Between a robot's standard tool face and the stem of a suction cup we need an adapter. z = 0 is the tool face, z away from the robot.

Robot side, to ISO 9409-1-50-4-M6: a Ø31.5 H7 recess 6 mm deep, four M6 threads on a 50 mm circle at 45°, 10.2 deep, and a 6 mm dowel on the same circle at 0°, which stands out 4 mm.

Stem side: the stem, Ø44, seats at z = 6.5. It has a pilot of Ø15.9, 2 mm long, and one central M6 screw whose tip reaches z = −3.9. A 4 mm dowel, 10 mm long, sets its angle at radius 12.5 and 75°; half of it goes into the stem. The stem has hollows of Ø11.5 over the four robot screws, so their heads must lie within these.

It works over open food: no pin may ever fall out. The load is under 10 N. 2,000 a year.

The height is only 6.5 mm, and the stem's screw needs thread. So I use the pilot that enters the robot's recess: it is 5 mm long, and the M6 thread runs on through it. From the floor of the stem's seat at z 4.2 to the screw's tip at −3.9 that gives 8.1 mm of engagement.

The plate is Ø63. Four holes take M6 x 10 button screws, sunk 3.4 mm in Ø11 counterbores. That leaves 3.1 mm under each head and 6.9 mm of screw in the robot's threads.

Both dowels stand in blind holes. The robot's has 4.5 mm of depth and 2 mm of metal over it; the stem's is 5 mm deep. Once the parts are screwed together, neither pin has a way out.

I turn it from 6061-T6 bar, since pilot, plate and seat must share an axis, then drill and tap it. Black anodising closes the surface for cleaning.

The part in FreeCAD (millimetres):

```python
"""Tool adapter. Fits ISO 9409-1-50-4-M6; z = 0 on the tool face. Both dowels stand in blind holes, so that neither can drop into the food."""

import math
import FreeCAD as App
import Part
from FreeCAD import Vector

SLIP = 0.02  # a side, off a pilot
LEAD = 0.5
CLEAR = {2: 2.4, 2.5: 2.9, 3: 3.4, 4: 4.5, 5: 5.5, 6: 6.6, 8: 9}
TOOL_SPIGOT_R = 31.5
TOOL_RECESS_R = 15.75
TOOL_BOLT_AT = 25
TOOL_PIN_D = 6
STEM_FLANGE = 6.5
WINDOW_TURN = 15
STEM_PILOT_R = 8
STEM_SEAT = 2.3
STEM_PIN_D, STEM_PIN_AT, STEM_PIN_IN = 4, 12.5, 5
ADAPTER_PILOT = 5
ADAPTER_SINK = (11, 3.4)
TOOL_PIN_OUT = 4
DOWN = Vector(0, 0, -1)


def polar(r, angle, z=0):
    return Vector(r * math.cos(math.radians(angle)), r * math.sin(math.radians(angle)), z)


def circle_of(r, count, z=0):
    """Even places on a circle, half a step off the x axis."""
    return [polar(r, (k + 0.5) * 360 / count, z) for k in range(count)]


def profile(*corners):
    """A half section through corners (r, z). A third number chamfers that corner."""
    points = []
    for k, corner in enumerate(corners):
        at = Vector(corner[0], 0, corner[1])
        if len(corner) == 2:
            points.append(at)
            continue
        for other in (corners[k - 1], corners[(k + 1) % len(corners)]):
            along = Vector(other[0], 0, other[1]) - at
            points.append(at + along.normalize() * corner[2])
    return Part.Face(Part.makePolygon(points + points[:1]))


pilot, floor = TOOL_RECESS_R - SLIP, STEM_FLANGE - STEM_SEAT
adapter = profile((3, -ADAPTER_PILOT), (pilot, -ADAPTER_PILOT, LEAD), (pilot, 0), (TOOL_SPIGOT_R, 0, 0.3), (TOOL_SPIGOT_R, STEM_FLANGE, 0.3),
                  (STEM_PILOT_R, STEM_FLANGE), (STEM_PILOT_R, floor), (3, floor)).revolve(Vector(0, 0, 0), Vector(0, 0, 1), 360)
for at in circle_of(TOOL_BOLT_AT, 4, STEM_FLANGE):
    adapter = adapter.cut(Part.makeCylinder(CLEAR[6] / 2, STEM_FLANGE + 1, at, DOWN))
    adapter = adapter.cut(Part.makeCylinder(ADAPTER_SINK[0] / 2, ADAPTER_SINK[1], at, DOWN))
adapter = adapter.cut(Part.makeCylinder(TOOL_PIN_D / 2 + 0.05, TOOL_PIN_OUT + 0.5, Vector(TOOL_BOLT_AT, 0, 0)))
adapter = adapter.cut(Part.makeCylinder(STEM_PIN_D / 2, STEM_PIN_IN, polar(STEM_PIN_AT, 90 - WINDOW_TURN, STEM_FLANGE), DOWN))

result = adapter
Part.show(result)
```
